A flat belt drives the main crank of a laboratory shaker. This part is the large pulley on that crank.

- The table must reach 500 rpm from a 3,000 rpm motor, whose pulley is 20 mm across.
- The belt is elastic, 6 mm wide and 1 mm thick. It must stay on by itself, day and night.
- Datum: the underside of the counterweight that is screwed on top of the crank's disc. The belt's middle runs 4.5 mm below it.
- The disc is 39.98 mm across and 9 mm high, and centres the pulley.
- The counterweight has three countersunk holes for M4 at 26 mm radius, at 60°, 180° and 300° from the crank pin. It carries the pulley and passes on the torque.
- The cast base lies 10.5 mm below the datum.
- The belt's driving force: 45 W at 3,000 rpm is 0.143 N m, or 0.143 / 0.0105 = 14 N.
- The whole machine may weigh 40 kg at most.
- Quantity: 1,500 a year.

The ratio sets the diameter. With the belt's thickness, 120 mm gives 121/21 = 5.76, so 500 rpm needs 2,880 of the motor's 3,000 rpm.

The rim is crowned: 0.3 mm higher in radius at its middle than at its edges. A flat belt climbs toward the highest part, so it centres itself and the pulley needs no flanges. The 9 mm face leaves 1.5 mm on each side of the belt, and 1.5 mm above the base.

I turn it from a sawn disc of 6061-T6. With a driving force of only 14 N, strength doesn't call for steel, and it weighs 0.24 kg where steel would weigh 0.71 kg. Bore and crown are cut in one chucking, so that the belt runs true.

The 40 mm bore slides over the crank's disc with 0.02 mm of play. Three M4 threads take the screws from the counterweight, so the pulley needs no hub or key.

The model, in build123d:

```python
"""Pulley. Its crown steers the belt.

z = 0 is the pulley's underside; the datum, the counterweight's underside, lies at z = 9. The crank pin is toward +X.
"""

from math import cos, radians, sin
from build123d import *

UNDER = (Align.CENTER, Align.CENTER, Align.MAX)
CHEEK = 40
CHEEK_HIGH = 9
PULLEY = 120
PULLEY_HOLES = 26
CROWN = 0.3


def ring_of(centre, r, n=3, start=0):
    return [(centre[0] + r * cos(radians(start + 360 * k / n)), centre[1] + r * sin(radians(start + 360 * k / n))) for k in range(n)]


def holes(places, d, depth=12, sink=None, point=False):
    """Holes from each place inward, countersunk if sink is given."""
    with BuildPart(mode=Mode.PRIVATE) as drill:
        Cylinder(d / 2, depth, align=UNDER)
        if sink:
            Cone(0, sink / 2, sink / 2, align=UNDER)
        if point:
            with Locations((0, 0, -depth)):
                Cone(0, d / 2, 0.3 * d, align=UNDER)
    add([place * drill.part for place in places], mode=Mode.SUBTRACT)


edge = PULLEY / 2 - CROWN
with BuildPart() as pulley:
    with BuildSketch(Plane.XZ):
        with BuildLine():
            Polyline((edge, 0), (CHEEK / 2, 0), (CHEEK / 2, CHEEK_HIGH), (edge, CHEEK_HIGH))
            ThreePointArc((edge, CHEEK_HIGH), (PULLEY / 2, CHEEK_HIGH / 2), (edge, 0))
        make_face()
    revolve(axis=Axis.Z)
    holes([Pos(*p, CHEEK_HIGH) for p in ring_of((0, 0), PULLEY_HOLES, 3, 60)], 4)

result = pulley.part
```
